Two 3 mm leads run up behind a robot's neck into its head, which turns and nods. They need a fixed support, so that only the length above it moves.

- Mounting face: the flat, upright rear of the neck's bearing block, 17 mm high. Its lower edge is the datum; a notch in the middle of that edge is 24.6 mm wide and 3.3 mm high.
- The block has two M3 threads, 9 mm up and 8 mm apart.
- The leads are to be held at 57 and 96 mm up, with 4.6 mm cable ties.
- The turning neck sweeps a radius of 36 mm about an upright axis 42 mm in front of the mounting face.
- A snagged lead may pull with 10 N at the upper tie.
- It is in view from behind and should look dark.

Two a year.

The neck turns wholly in front of the mounting face, so a flat strip standing straight up from it clears the neck by 6 mm and needs no bend. It is laser-cut from 3 mm 6061-T6 and anodised black.

The strip is 16 mm wide, which the ties can grip, and has rounded corners. It starts 3 mm above the block's lower edge and ends at 104 mm, 8 mm above the upper tie. Two 3.4 mm holes side by side take the M3 screws and stop it from turning.

A 10 N pull acts 87 mm above the screws. Across both holes 9.2 mm of width is left, so the stress is 870 / (9.2 × 3² / 6) = 63 MPa, against a yield of about 275 MPa.

The part in FreeCAD (millimetres):

```python
"""Loom post. Stands behind the neck; the head's cables are tied to it.
z is the height above the floor: the lower edge of the neck's block lies at z = 1172, and its mounting face at y = -1.5."""

import FreeCAD as App
import Part
from FreeCAD import Vector

CLEAR = {2.5: 2.9, 3: 3.4, 4: 4.5, 5: 5.5, 6: 6.6, 8: 9}  # ISO 273, medium
BRACKET_T = 3  # the strip's thickness
NECK_BLOCK_Z = 1172
LOOM_POST = (16, 1276)

TWIST_TAIL_SCREWS = [(-4, NECK_BLOCK_Z + 9), (4, NECK_BLOCK_Z + 9)]  # x, z

width, top = LOOM_POST
bottom = NECK_BLOCK_Z + 3
post = Part.makeBox(width, BRACKET_T, top - bottom, Vector(-width / 2, -BRACKET_T / 2, bottom))
corners = [e for e in post.Edges if abs(e.BoundBox.YLength - BRACKET_T) < 0.01]
post = post.makeFillet(3, corners)

# Clearance holes
for x, z in TWIST_TAIL_SCREWS:
    post = post.cut(Part.makeCylinder(CLEAR[3] / 2, BRACKET_T + 2, Vector(x, -BRACKET_T / 2 - 1, z), Vector(0, 1, 0)))

result = post
Part.show(result)
```
